- Carries one pole of a small motor's supply across a toy's waist, which a child turns by hand without end: up to 0.6 A running, 1 A at the start.
- Sits on a plastic stem, 10.26 across, with a 0.8 chamfer round its top. Datum: the stem's top.
- A key pin, 1.5 across and 0.9 high, stands on the top 1.9 from the axis. Opposite it, also 1.9 out, a 1.8 passage brings up the lead.
- The brush is a flat spring 3.4 wide, centred 3.4 below the datum. It presses with 0.8 N and is set for a track 11 across.
- The ring of the other pole begins 8.6 below the datum and must stay well clear.
- The lead has to be joined before the ring is fitted, because heat would soften the stem.
- 100,000 a year, dry indoor use.

A cut tube would make the track, but the lead would have to be soldered on the surface that the brush wipes. I draw a cup instead and put it upside down over the stem. The wall is the track, and the floor takes the solder and the key.

Cartridge brass draws well and solders well, and nickel plating keeps the track from tarnishing. At 11 across, 6.4 high and 0.4 thick, the blank is about 1.8 times the cup's diameter, which one draw can manage.

The 10.2 bore presses on the 10.26 stem. The outer corner has a 1.2 radius, and the straight wall below it is still wider than the brush, with nearly 1 mm over at each side. The rim ends 6 mm down the stem, 2.6 mm from the other pole.

The floor has a 1.0 hole for the lead and a 1.6 hole for the pin, so brush drag cannot creep the ring round and twist the wire.

CAD program (OpenSCAD, mm):

```openscad
/*
Upper slip ring.

Drawn open side up, with the outside of its floor at z = 0. On the stem it is turned over, and the stem's top meets the floor's inside, at z = 0.4.
*/

$fn = 96;

SLIP_RING_D = 11;
SLIP_RING_X = 1.9;  // where lead and key pin stand from the axis
SLIP_RING_H = 6.4;
SLIP_RING_T = 0.4;
SLIP_RING_R = 0.8;
SLIP_RING_KEY = 1.6;
SOLDER_HOLE = 1;
eps = 0.01;

// The outside of a slip ring, or with a wall its inside.
module cup(d, wall = 0) {
    radius = d / 2 - wall;
    height = SLIP_RING_H - wall + (wall > 0 ? eps : 0);
    r = SLIP_RING_R + SLIP_RING_T - wall;

    translate([0, 0, wall])
        rotate_extrude()
            hull() {
                square([radius - r, height]);
                translate([0, r]) square([radius, height - r]);
                translate([radius - r, r]) circle(r);
            }
}

// For the lead and for the key pin.
module slip_ring_holes() {
    for (hole = [[SLIP_RING_X, SOLDER_HOLE], [-SLIP_RING_X, SLIP_RING_KEY]])
        translate([hole[0], 0, -eps])
            cylinder(d = hole[1], h = SLIP_RING_T + 2 * eps);
}

difference() {
    cup(SLIP_RING_D);
    cup(SLIP_RING_D, SLIP_RING_T);
    slip_ring_holes();
}
```
